- Job: anchors the tether of a small underwater vehicle at its stern.
- Datum: x from the vehicle's mid-plane, y aft from midships, z = 0 at the underside of two plastic deck plates.
- The decks begin at x = ±57 and end at y = 216, with that corner rounded at 22 mm. Each has M4 inserts, open downward, at x = ±84, y = 181 and 207. Treat the decks as firm.
- A 22 mm post stands at (0, 203) with its foot at z = 0. Two M4 screws at x = ±5.5 come up into it from below and also hold a cable guard.
- A strop of 4 mm cord must link on behind the post. It pulls 200 N, aft or upward, at (0, 229).
- Salt water, sun, and a cord that moves constantly.
- 200 a year.

The pull acts 13 mm behind the decks, so an upward haul tries to tip the bar. Each end therefore has a foot that reaches forward to both inserts. The front pair holds about 200 x 18/30 = 120 N, or 60 N a screw. The rear pair alone would have a lever of only 4 mm.

The bar is milled from 6061 plate, 6 mm thick and 20 mm wide, then anodised against salt. A lug with 45° flanks carries a 10 mm eye with 6 mm of metal round it.

The decks' corners are rounded, so at its rear edge the bar bears only from about x = ±65. Between these points an upward pull bends the middle with 100 N x 65 mm = 6.5 N m. At the eye 32 mm of width is left, and the stress is about 37 MPa, far below yield.

All outline edges and the eye are rounded at 2 mm, so the cord doesn't chafe. The two post holes sit in the widened middle.

CAD program (OpenSCAD, mm):

```openscad
// Tether bar. The edges of its outline and eye are rounded, so that the strop can't chafe.

$fn = 96;
eps = 0.01;

CLEAR_4 = 4.5;
POST_Y = 203;
POST_SCREW_X = 5.5;
BAR_W = 20;
BAR_T = 6;
BAR_EDGE = 2;
BAR_FOOT = 14;
BAR_SCREW_X = 84;
BAR_SCREW_Y = [181, 207];
EYE_Y = 224;
EYE_D = 10;
EYE_WALL = 6;

// The corners of one half, followed by their mirror images about v.
function both_ways(half) = concat(
    half,
    [for (i = [len(half) - 1 : -1 : 0]) [-half[i][0], half[i][1], half[i][2]]]
);

// The points of one rounded corner c between p and n, on a clockwise outline moved inwards by inset.
function corner_arc(p, c, n, inset) =
    let (
        a = atan2(c[1] - p[1], c[0] - p[0]),
        b = atan2(n[1] - c[1], n[0] - c[0]),
        turn = (b - a + 540) % 360 - 180,
        r = turn < 0 ? c[2] : -c[2],    // negative in an inner corner
        run = c[2] * tan(abs(turn) / 2),
        centre = [c[0], c[1]] - run * [cos(a), sin(a)] - r * [-sin(a), cos(a)],
        steps = round($fn * abs(turn) / 360)
    )
    [for (i = [0 : steps])
        let (t = a + 90 + turn * i / steps)
        centre + (r - inset) * [cos(t), sin(t)]];

// The outline through clockwise corners [u, v, radius], moved inwards by inset.
function outline(corners, inset = 0) =
    let (n = len(corners))
    [for (i = [0 : n - 1])
        each corner_arc(corners[(i + n - 1) % n], corners[i], corners[(i + 1) % n], inset)];

// The rounded edge of a plate from z = -t to 0, as [inset, z] from the bottom up.
function edge_profile(t, r) =
    let (steps = $fn / 12)
    concat(
        [for (i = [0 : steps]) let (a = 90 * i / steps) [r * (1 - sin(a)), -t + r * (1 - cos(a))]],
        [for (i = [0 : steps]) let (a = 90 * i / steps) [r * (1 - cos(a)), -r * (1 - sin(a))]]
    );

DECK_INSERTS = [for (y = BAR_SCREW_Y) [BAR_SCREW_X, y]];
POST_SCREWS = [for (s = [-1, 1]) [s * POST_SCREW_X, 0]];
BAR_SCREWS = [for (s = [1, -1], p = DECK_INSERTS) [s * p[0], p[1]]];
BAR_HOLES = concat(BAR_SCREWS, [for (p = POST_SCREWS) [p[0], POST_Y + p[1]]]);

// A plate with its top at z = 0 and its outer edges rounded.
module rounded_plate(corners, t, r) {
    profile = edge_profile(t, r);
    rings = [for (e = profile) [for (p = outline(corners, e[0])) [p[0], p[1], e[1]]]];
    n = len(rings[0]);
    m = len(rings);
    polyhedron(
        points = [for (ring = rings) each ring],
        faces = concat(
            [[for (i = [n - 1 : -1 : 0]) i]],
            [[for (i = [0 : n - 1]) (m - 1) * n + i]],
            [for (k = [0 : m - 2], i = [0 : n - 1])
                let (j = (i + 1) % n)
                each [
                    [k * n + i, k * n + j, (k + 1) * n + j],
                    [k * n + i, (k + 1) * n + j, (k + 1) * n + i]
                ]]
        ),
        convexity = 6
    );
}

// A foot at each end, and in the middle a lug with flanks at 45 degrees.
module tether_bar_body() {
    front = POST_Y - BAR_W / 2;
    back = POST_Y + BAR_W / 2;
    toe = BAR_SCREW_Y[0] - BAR_FOOT / 2;
    lug = EYE_D / 2 + EYE_WALL;
    inner = BAR_SCREW_X - BAR_FOOT / 2;
    outer = BAR_SCREW_X + BAR_FOOT / 2;
    apex = EYE_Y + lug * sqrt(2);
    rounded_plate(
        concat([[0, apex, lug]], both_ways([
            [apex - back, back, 8],
            [outer, back, 4],
            [outer, toe, 4],
            [inner, toe, 4],
            [inner, front, 8]
        ])),
        BAR_T, BAR_EDGE
    );
}

// The eye, flared by the rounding of its edges.
module eye() {
    mouth = EYE_D / 2 + BAR_EDGE;
    translate([0, EYE_Y, 0])
        rotate_extrude()
            polygon(concat(
                [[0, -BAR_T - eps], [mouth, -BAR_T - eps]],
                [for (e = edge_profile(BAR_T, BAR_EDGE)) [EYE_D / 2 + e[0], e[1]]],
                [[mouth, eps], [0, eps]]
            ));
}

difference() {
    tether_bar_body();
    eye();
    for (p = BAR_HOLES)
        translate([p[0], p[1], -BAR_T - eps])
            cylinder(d = CLEAR_4, h = BAR_T + 2 * eps);
}
```
